An equipment bay in the side of a heavy vehicle needs an end wall that also lets cooling air through. One design serves both ends of the bay.

Measured outward from the vehicle's centre line, and up from the floor:
- Side skin: inner face at 797 mm. Bay's back wall: face at 385 mm, 60 to 380 mm high. Deck: underside at 580 mm.
- A box beam crosses above the back wall. Its outer face is at 420 mm; its bottom plate, 380 to 392 mm high, reaches out to 428 mm.
- A 124 mm square filter, at one end with a 120 mm fan on it, is centred at 690 and 260 mm, with M4 screws on a 105 mm square.
- Up to 25 kN presses down from the deck at 540 mm, to be carried into the beam.
- Grinding dust outside; 80 walls a year.

The wall has to close the bay and work as a bracket under the deck, so it is 10 mm S355 plate and not thin sheet. It fills the space from skin to back wall and from skirt to deck: 412 × 520 mm.

A step lets it pass the beam. It stays 4 mm outside the bottom plate's edge and meets the beam's side from 404 mm upward. That joint is 176 mm high. The load's lever is 120 mm, so bending there is 25 kN × 120 mm/51.6 cm³ = 58 N/mm².

The step alone doesn't close the bay: to clear the beam's own weld, it leaves about 190 mm² open round the bottom plate's edge, 4 mm wide beside the plate and 12 mm above it, where grinding dust would get in. So once the wall is welded in and painted, and before any equipment goes in, this gap is filled with polyurethane sealant through the wall's full 10 mm, about 2 cm³. Tape across one face holds the sealant until it has set.

The air hole is 114 mm wide, just inside the fan's frame. Four M4 threads in the plate hold a filter and the fan at one end, and a filter alone at the other.

Outline and air hole are laser-cut; the threads follow in a jig.

The model, in build123d:

```python
"""Vent bulkhead, drawn lying flat: x = 0 is the vehicle's centre line and -x is outward, y is the height above the floor, and z runs through the plate."""

from build123d import *

WIDTH = 1600
HEIGHT = 600
SIDE_Y = WIDTH / 2
SKIRT_Z = 60
SKIN_T = 3
INNER_Y = SIDE_Y - SKIN_T
DECK_T = 20
DECK_Z = HEIGHT - DECK_T
WALL_T = 12
BEAM_W = 135
BEAM_H = 200
BEAM_Y = 285
BEAM_LIP = 8
BEAM_Z, BEAM_OUT = DECK_Z - BEAM_H, BEAM_Y + BEAM_W
WEB_Z = BEAM_Z + WALL_T
PLATE_T = 10  # this wall; WALL_T is the beam's plate
BAY_Y = 385
FAN_AT = (-690, 260)
FAN_PITCH = 105
VENT_D = 114


def corners(across, along, x=0, y=0):
    return [(x + i * across / 2, y + j * along / 2) for i in (1, -1) for j in (1, -1)]


def around(spots, pattern):
    return [(x + dx, y + dy) for x, y in spots for dx, dy in pattern]


def outline(*points):
    """A flat face inside corners (x, y), or (x, y, radius) where a corner is rounded."""
    with BuildSketch() as face:
        Polygon(*[p[:2] for p in points], align=None)
        for x, y, radius in (p for p in points if len(p) == 3):
            fillet(face.vertices().sort_by_distance((x, y, 0))[0], radius)
    flat = face.face()
    return Sketch([flat if flat.normal_at().Z > 0 else -flat])


FAN_SCREWS = corners(FAN_PITCH, FAN_PITCH)
hole_at = FAN_AT
hole_d = VENT_D
tapped = around([FAN_AT], FAN_SCREWS)
thread = 4

lip_y = -BEAM_OUT - BEAM_LIP  # the gap round this edge is filled with sealant after painting
with BuildPart() as wall:
    with BuildSketch():
        add(outline((-INNER_Y, SKIRT_Z), (-BAY_Y, SKIRT_Z), (-BAY_Y, BEAM_Z), (lip_y - 4, BEAM_Z, 4), (lip_y - 4, WEB_Z + 12, 4), (-BEAM_OUT, WEB_Z + 12), (-BEAM_OUT, DECK_Z), (-INNER_Y, DECK_Z)))
        with Locations(hole_at):
            Circle(hole_d / 2, mode=Mode.SUBTRACT)
    extrude(amount=PLATE_T)
    with Locations(tapped):
        Hole(thread / 2)

result = wall.part
```
